Two rails tie the wooden back posts of a hotel armchair together and carry its back cushion. The posts are 20 mm thick, with inner faces 406 mm apart, and can be cut to receive the rail to half their thickness. The cushion's flat board lies against the rail's front and takes M6 screws 150 mm either side of the middle. A sitter pushing back can put 700 N on the upper rail alone, at worst at mid-span. The rails show from behind, in rooms and steamy bathrooms, and 40 are needed a year.

A plain moulded section, cut to length, does this with almost no work: beech, 50 × 20 mm with 5 mm corner radii, drilled in a jig and varnished.

The 50 mm face lies against the cushion board, and the push acts through the 20 mm thickness. At mid-span that is 700 × 406 / 4 = 71 N m, over 50 × 20² / 6 = 3333 mm³, or 21 MPa. Beech breaks at several times that.

The rail is 426 mm long, so 10 mm enters each post. The whole section serves as the tenon: no shoulders need cutting, and the mortise's corners take the same 5 mm radius that a router leaves. Glue holds it. Two 7 mm holes at ±150 mm pass the cushion's M6 screws from behind, with room to line them up.

The model, in build123d:

```python
"""Back rail."""

from itertools import groupby
from typing import NamedTuple
from build123d import *

SIDES = (1, -1)  # left, right
DOWN = (0, 0, -1)
FRAME_X = 203
TENON_L = 10
BACK_RAIL = (50, 20)
BACK_RAIL_R = 5
CUSHION_SCREW_X = 150


class Bore(NamedTuple):
    """A drilled hole. With tap, d and depth are the thread's."""
    at: tuple
    way: tuple
    d: float
    depth: float
    tap: float = 0
    blind: bool = False
    sink: float = 0


def drill(holes):
    for (d, depth, tap, blind, sink), alike in groupby(holes, lambda hole: hole[2:]):
        with Locations(*[Plane(hole.at, z_dir=-Vector(hole.way)) for hole in alike]):
            if sink:
                CounterSinkHole(d / 2, sink / 2, depth, 90)
            else:
                Cylinder(d / 2, depth, align=(Align.CENTER, Align.CENTER, Align.MAX), mode=Mode.SUBTRACT)
            if tap and blind:
                Cylinder((d - tap) / 2, depth + 3 * tap, align=(Align.CENTER, Align.CENTER, Align.MAX), mode=Mode.SUBTRACT)


BACK_RAIL_L = 2 * (FRAME_X + TENON_L)
BACK_RAIL_HOLES = [Bore((s * CUSHION_SCREW_X, 0, BACK_RAIL[1] / 2), DOWN, 7, BACK_RAIL[1]) for s in SIDES]

with BuildPart() as part:
    with BuildSketch(Plane.YZ):
        RectangleRounded(*BACK_RAIL, BACK_RAIL_R)
    extrude(amount=BACK_RAIL_L / 2, both=True)
    drill(BACK_RAIL_HOLES)

result = part.part
```
